This is the lid of a bedside pump unit with a lithium battery, so it must be of flame class V-0. Millimetres from the unit's centre and underside: the lower half ends at z = 20, 115 by 135 there, with a tongue 2 high and 1.4 thick. Its screw posts end at z = 44, at (±46, ±56). The board's top is at z = 44.6, with five keys 14 apart along y = -11, a display of 52 by 21 at (0, 18) and 5 mm lamps at (32, 14.5) and (32, 21.5). In the +y wall are a 10 mm air socket at x = 0, z = 20, a jack at x = -20, z = 47.1 and USB-C at x = 20, z = 46.2. A stop switch, 19 by 12.7, sits at (-28, -50). The padded battery, 19 by 68, ends at z = 44 round (44, -12) and must be held down. The unit may be 75 high; 20,000 a year.

Flame class and knocks at the bedside settle the material: V-0 polycarbonate with 3 mm walls, injection moulded. The roof's outside is at z = 57, which leaves 9.4 mm over the board for keys and display.

The walls lean by 2 degrees, so the shell leaves the mould, which parts at the rim. Only the jack and USB-C openings need a slide. The air socket's opening is a half-round in the rim, and the lower half's tongue fits a rebate there.

Four hollow towers come down to the screw posts, so the lid's four screws enter from below and the top stays clean. Three ribs reach to z = 43.3 and press the battery's pad by 0.7 mm.

A recess 0.75 mm deep takes a glued window over display and lamps. The switch snaps into its own hole. Above the air socket a hollow, 28 by 10 mm and 4 mm deep, gives two fingers a hold while the thumb pushes the hose in.

CAD program (FreeCAD, mm):

```python
"""Upper housing."""

import math
import FreeCAD as App
import Part
from FreeCAD import Vector

DRAFT = 1
UNIT_W, UNIT_L, UNIT_H, UNIT_R, UNIT_EDGE, UNIT_WALL, UNIT_DRAFT = 115, 135, 57, 14, 5, 3, 2
SPLIT_Z, LIP_H, LIP_T = 20, 2, 1.4  # the halves part in the plane of the air lines
TOWERS, TOWER_H = [(x, y) for x in (-46, 46) for y in (-56, 56)], 44
BOSS_D = 6
PILOT_D = 2.4
RIB_T = 1.5
SOCKET_D = 10
BATTERY = (19, 68, 37)
BATTERY_AT = (44, -12)
PAD_W, PAD_T, PAD_SQUEEZE, HOLD_PITCH = 8, 2, 0.7, 22
BOARD_Z = 43
BOARD_T = 1.6
KEYS = [(14 * k, -11) for k in range(-2, 3)]
KEY_D = 9.5
DISPLAY = ((0, 18), 52, 21)
LAMPS, LAMP_HOLE_D = [(32, 14.5), (32, 21.5)], 5.5  # LEDs of 5 mm under the window: charging, full
OVERLAY, OVERLAY_T = ((0, 4), 92, 84), 0.75
JACK_X = -20
JACK_H = 2.5
USB_X = 20
ROCKER_XY, ROCKER_CUT = (KEYS[0][0], -50), (19.2, 13)
FINGER_WELL, FINGER_WELL_H = ((0, 54.5), 28, 10), 4  # two fingers hook in it while the thumb pushes the plug home


def tan(degrees):
    return math.tan(math.radians(degrees))


def rounded_rectangle(length, width, radius, z):
    """A centred wire at height z."""
    x, y = length / 2 - radius, width / 2 - radius
    corners = [(x, y, 0), (-x, y, 90), (-x, -y, 180), (x, -y, 270)]
    arcs = [Part.makeCircle(radius, Vector(cx, cy, z), Vector(0, 0, 1), a, a + 90) for cx, cy, a in corners]
    edges = []
    for arc, following in zip(arcs, arcs[1:] + arcs[:1]):
        edges += [arc, Part.makeLine(arc.Vertexes[-1].Point, following.Vertexes[0].Point)]
    return Part.Wire(edges)


def drafted(length, width, radius, low, high, draft=DRAFT):
    """A rounded block that narrows from z = low toward z = high."""
    inset = abs(high - low) * tan(draft)
    wires = [rounded_rectangle(length - 2 * less, width - 2 * less, radius, z) for z, less in ((low, 0), (high, inset))]
    return Part.makeLoft(wires, True, True)


def fillet_bottom(block, radius):
    """Round the edges around the lowest face."""
    bottom = min(e.CenterOfMass.z for e in block.Edges)
    return block.makeFillet(radius, [e for e in block.Edges if e.CenterOfMass.z < bottom + 1e-4])


def post(d, low, high, draft=DRAFT):
    """A round boss or core pin that narrows from z = low toward z = high."""
    height = abs(high - low)
    return Part.makeCone(d / 2, d / 2 - height * tan(draft), height, Vector(0, 0, low), Vector(0, 0, high - low))


def tray(length, width, height, radius, wall, edge, draft=DRAFT):
    """An open moulded shell: floor on z = 0, rim at z = height."""
    outer, inner = [
        fillet_bottom(
            drafted(length - 2 * inset, width - 2 * inset, radius - inset, height, inset, draft),
            max(edge - inset, 0.4),
        )
        for inset in (0, wall)
    ]
    return outer.cut(inner)


def lip(grow=0):
    """The tongue on the lower housing's rim, or the rebate that takes it."""
    inset = UNIT_WALL - LIP_T - grow
    return drafted(UNIT_W - 2 * inset, UNIT_L - 2 * inset, UNIT_R - inset, SPLIT_Z, SPLIT_Z + LIP_H + 2 * grow, 3)


def rim_openings():
    """The air socket is trapped between the halves."""
    start = UNIT_L / 2 - 5
    return [Part.makeCylinder((SOCKET_D + 0.1) / 2, UNIT_L - start, Vector(0, start, SPLIT_Z), Vector(0, 1, 0))]


def finger_well(wall=0):
    """A hollow in the roof above the air socket, or with wall its underside."""
    at, length, width = FINGER_WELL
    well = drafted(length + 2 * wall, width + 2 * wall, 4 + wall, UNIT_H - wall, UNIT_H - FINGER_WELL_H - wall, 3)
    return fillet_bottom(well, 1 + wall).translated(Vector(*at))


def panel_openings():
    """The recess for the window, and under it the holes for display, keys and lamps; the hole that the stop switch snaps into."""
    (centre, width, length), under = OVERLAY, UNIT_H - UNIT_WALL
    recess = drafted(width + 0.6, length + 0.6, 8, UNIT_H, UNIT_H - OVERLAY_T, 3).translated(Vector(*centre))
    rocker = drafted(ROCKER_CUT[0] + 0.3, ROCKER_CUT[1] + 0.3, 0.3, UNIT_H, under, 3).translated(Vector(*ROCKER_XY))
    display = drafted(*DISPLAY[1:], 1.5, UNIT_H, under, 3).translated(Vector(*DISPLAY[0]))
    holes = [
        post(d, UNIT_H, under, 3).translated(Vector(*at))
        for d, places in ((KEY_D + 0.9, KEYS), (LAMP_HOLE_D, LAMPS))
        for at in places
    ]
    return [recess, rocker, finger_well(), display, *holes]


def socket_openings():
    """For the grips of a 3.5 mm jack plug and of a USB-C plug (12.35 x 6.5)."""
    wall = App.Placement(Vector(0, UNIT_L / 2, BOARD_Z + BOARD_T), App.Rotation(Vector(1, 0, 0), 90))
    depth = UNIT_WALL + 2
    jack = post(9.2, 0, depth, 3).translated(Vector(JACK_X, JACK_H, 0))
    usb = drafted(13.6, 7.6, 1.5, 0, depth, 3).translated(Vector(USB_X, 1.6, 0))
    return [opening.transformed(wall.toMatrix()) for opening in (jack, usb)]


roof = UNIT_H - UNIT_WALL
housing = tray(UNIT_W, UNIT_L, UNIT_H - SPLIT_Z, UNIT_R, UNIT_WALL, UNIT_EDGE, UNIT_DRAFT)
housing = housing.rotated(Vector(0, 0, 0), Vector(0, 1, 0), 180).translated(Vector(0, 0, UNIT_H))
housing = housing.cut(lip(0.15))

for x, y in TOWERS:
    housing = housing.fuse(post(BOSS_D + 0.2, roof + 0.2, TOWER_H, 0.6).translated(Vector(x, y, 0)))
    housing = housing.cut(post(PILOT_D, TOWER_H, roof, 0.55).translated(Vector(x, y, 0)))

near, far = BATTERY_AT[0] - PAD_W / 2, UNIT_W / 2 - UNIT_WALL
for y in (-HOLD_PITCH, 0, HOLD_PITCH):  # three ribs press the battery down through its pad
    rib = drafted(far - near, RIB_T + 0.1, 0.3, roof + 0.2, UNIT_WALL + 2 * PAD_T + BATTERY[2] - PAD_SQUEEZE, 0.6)
    housing = housing.fuse(rib.translated(Vector((near + far) / 2, BATTERY_AT[1] + y, 0)))

housing = housing.fuse(finger_well(UNIT_WALL - 1)).removeSplitter()
for opening in panel_openings() + socket_openings() + rim_openings():
    housing = housing.cut(opening)

result = housing
Part.show(result)
```
